- Needed: a light, steady drag of about 30 mN m on the roller cage of a clutch, equal in both directions.
- Datum: the clutch axis, and the lower face of the cage's flange as height 0; mm.
- Cage: acetal flange, 25 across, from height 0 to 1.6. It turns through many revolutions.
- Above, a gear turns at height 1.9; below, a cup turns at height -0.2. Touch neither.
- Round it: a fixed housing wall at radius 16.2. Two slots in the wall, open from above, reach out to radius 18.3. They lie 1.9 to 5.7 either side of a radial line, with a rib between them and floors at height 0.3.
- Greased, indoors, about 300 running hours.
- 100,000 a year.

A drag on a plastic flange needs gentle pressure that survives some wear. One open turn of spring wire does this, bent tighter than the flange so that it grips when sprung on.

The wire is 1.2 mm thick. On the 25 mm flange its centre line lies at radius 13.1 mm and covers 330 degrees. It occupies heights 0.3 to 1.5 mm, clear of the gear above and the cup below.

The program draws the spring in its free shape, with a 24.2 mm bore. Made with the flange's own 25 mm bore, it would not grip at all. A tighter bend in 1 mm wire would not be enough: below a free bore of about 24 mm its two ends collide, and at 24 mm it gives only about 18 mN m, with a friction coefficient of 0.15 assumed for greased acetal. The 1.2 mm wire needs less of a bend, and its free ends stay 0.6 mm apart. Sprung on, it carries a bending moment of 206,000 x 0.102 x (1/12.7 - 1/13.1) = 50 N mm, and over 330 degrees (5.76 rad) the drag is 50 x (1 - e^(-0.15 x 5.76)) = 29 mN m.

Both ends turn outward on a 1.5 mm radius into straight 3.4 mm legs, one in each slot. Whichever way the cage turns, the leading leg meets the rib first. Friction then pushes the wire toward its stop and tends to open the turn, so the drag stays light both ways. If the trailing leg were held instead, the wire would wrap tighter and grab. The slot floors carry the legs and set the height.

CAD program (build123d, mm):

```python
"""Drag spring, drawn in its free shape, not as sprung on the flange.

The origin is on the clutch axis at the middle of the wire, 0.9 above the lower face of the cage's flange.
"""

import math
from build123d import *

CAGE_FLANGE_D = 25
DRAG_FREE_D = 24.2  # free bore, tighter than the flange so that the spring grips
DRAG_WIRE = 1.2
DRAG_FITTED_GAP = 30  # degrees between the ends on the flange
DRAG_BEND = 1.5
DRAG_LEG = 3.4
DRAG_R = (DRAG_FREE_D + DRAG_WIRE) / 2
DRAG_GAP = 360 - (360 - DRAG_FITTED_GAP) * (CAGE_FLANGE_D + DRAG_WIRE) / 2 / DRAG_R  # smaller when free, as the wire keeps its length


def polar(r, angle):
    return r * math.cos(math.radians(angle)), r * math.sin(math.radians(angle))


def drag_path():
    """Most of a turn round the cage, with both ends bent outward on the -x side."""
    with BuildLine(mode=Mode.PRIVATE) as path:
        CenterArc((0, 0), DRAG_R, DRAG_GAP / 2 - 180, 360 - DRAG_GAP)
        for side in (-1, 1):
            angle = side * (180 - DRAG_GAP / 2)
            centre = Vector(polar(DRAG_R + DRAG_BEND, angle))
            start, middle, end = (centre + Vector(polar(DRAG_BEND, angle + side * turn)) for turn in (180, 135, 90))
            ThreePointArc(start, middle, end)
            Line(end, end + Vector(polar(DRAG_LEG, angle)))
    return path.wire()


path = drag_path()
with BuildPart() as spring:
    with BuildSketch(Plane(path @ 0, z_dir=path % 0)):
        Circle(DRAG_WIRE / 2)
    sweep(path=path)

result = spring.part
```
